A toy quadcopter's camera sits in a two-part housing close to the ground. This is the lower part. Millimetres from the centre of the camera board's upper face, which lies in the joint; x sideways, y rearward.

- Upper part at the joint: an oval 34 wide and 46.8 long, centred on the board, with a rounded nose of half-width 10.1 that ends at y -27.5.
- Board: 20 x 32 x 1, below the joint, with 1.6 holes at (-4.2, -10.7) and (4.2, 4.8). It has to be held without parts of its own.
- Two 1.4 x 5 screws go up through those holes into the upper part, which needs 3 of thread.
- Lens: along -y in the joint plane, 7.6 barrel, 8.8 shoulder.
- Ground: 12.3 below the joint, hard floor or short grass.
- Needed yearly: 100,000.

It is a shallow bowl that continues the upper part's outline, 0.7 mm thick. It is moulded in polypropylene, which stands scraping and knocks in landings.

Two screw wells, 3 mm wide, rise from the underside to 1.8 mm below the joint. Their 0.8 mm thick tops carry the board, so the closing screws clamp it and no other fastener is needed. A 5 mm screw passes 0.8 mm of seat and 1 mm of board and leaves 3.2 mm of thread above.

The front edge has the lower half of a 7.8 mm eye. The barrel passes it and the 8.8 mm shoulder doesn't.

The body is 9 mm deep and the nose 10.1 mm, which leaves 2.2 mm above the ground. That is enough on a floor, but the nose will brush through grass. The sides draw in toward the bottom, so the part leaves the mould without slides.

CAD program (build123d, mm):

```python
"""Camera bottom. z is up from the ground; the centre of the board's upper face lies at (0, -38.3, 12.3)."""

import math
from functools import cache
from build123d import *

BELLY = 20.5
WALL = 0.7
DRAFT = 0.6
CLEAR = 1.6
WELL = 3
DOOR_PLAY = 0.15
CAMERA_Y, CAMERA_SEAM, CAMERA_WALL = -38.3, 12.3, 0.75
CAMERA_TOP = BELLY - DOOR_PLAY
CAMERA_UPPER = [(CAMERA_SEAM, 17, 23.4), (16.8, 16.6, 22.9), (CAMERA_TOP, 15.5, 21.5)]
CAMERA_LOWER = [(CAMERA_SEAM, 17, 23.4), (8.8, 15.7, 22.3), (5.6, 12.7, 20), (3.3, 8.9, 17.2)]
NOSE_Y, NOSE_R, NOSE_DEPTH, EYE_D = -59.3, 10.1, 6.5, 7.8
CAMERA_BOARD, CAMERA_SCREWS = (20, 32, 1), [(-4.2, -49), (4.2, -33.5)]
CAMERA_SEAT = CAMERA_SEAM - CAMERA_BOARD[2] - 0.8
LOW = (Align.CENTER, Align.CENTER, Align.MIN)


def rod(d, start, end):
    """A plain cylinder between two heights."""
    with BuildPart() as part:
        with Locations((0, 0, min(start, end))):
            Cylinder(d / 2, abs(end - start), align=LOW)
    return part.part


def pin(d, start, end, draft=DRAFT):
    """A boss or a cored hole: d across at the height start, and wider by the draft toward the height end."""
    with BuildPart(Plane((0, 0, start), z_dir=(0, 0, end - start))) as part:
        Cone(d / 2, d / 2 + math.tan(math.radians(draft)) * abs(end - start), abs(end - start), align=LOW)
    return part.part


def at_all(places, *shapes):
    return [place * shape for place in places for shape in shapes]


def spots(points):
    return [Pos(*point) for point in points]


@cache
def camera_form(side, inset):
    """The camera's upper (side 1) or lower (side -1) half: an oval body and a round nose."""
    rows = CAMERA_UPPER if side > 0 else CAMERA_LOWER
    with BuildPart() as nose:
        with BuildSketch(Plane.XY.offset(CAMERA_SEAM)):
            with Locations((0, NOSE_Y)):
                Ellipse(NOSE_R - inset, NOSE_DEPTH - inset)
            split(bisect_by=Plane.YZ)
        revolve(axis=Axis((0, 0, CAMERA_SEAM), (0, -side, 0)), revolution_arc=180)
    with BuildPart() as form:
        for k, (z, *sizes) in enumerate(rows):
            (z0, *before), (z1, *after) = rows[max(k - 1, 0)], rows[min(k + 1, len(rows) - 1)]
            drop = inset * (k == len(rows) - 1)
            leans = [abs((b - a) / (z1 - z0)) for a, b in zip(before, after)]
            with BuildSketch(Plane.XY.offset(z - side * drop)):
                with Locations((0, CAMERA_Y)):
                    Ellipse(*[size - inset * math.hypot(1, lean) + drop * lean for size, lean in zip(sizes, leans)][::-1], rotation=90)
        loft()
        add(nose.part)
    return form.part


def camera_eye():
    """The plain round hole for the lens, whose shoulder stays behind the nose."""
    with BuildPart() as eye:
        with Locations(Plane((0, NOSE_Y, CAMERA_SEAM), z_dir=(0, -1, 0))):
            Cylinder(EYE_D / 2, 2 * NOSE_DEPTH, align=LOW)
    return eye.part


def camera_wells():
    return at_all(spots(CAMERA_SCREWS), pin(WELL, CAMERA_SEAT, 0))


with BuildPart() as room:
    add(camera_form(-1, WALL))
    add(at_all(spots(CAMERA_SCREWS), pin(WELL + 2 * CAMERA_WALL, CAMERA_SEAM - CAMERA_BOARD[2], 0)), mode=Mode.SUBTRACT)
with BuildPart() as bottom:
    add(camera_form(-1, 0))
    add([room.part, camera_eye(), *camera_wells()], mode=Mode.SUBTRACT)
    add(at_all(spots(CAMERA_SCREWS), rod(CLEAR, CAMERA_SEAT - 0.1, CAMERA_SEAM)), mode=Mode.SUBTRACT)

result = bottom.part
```
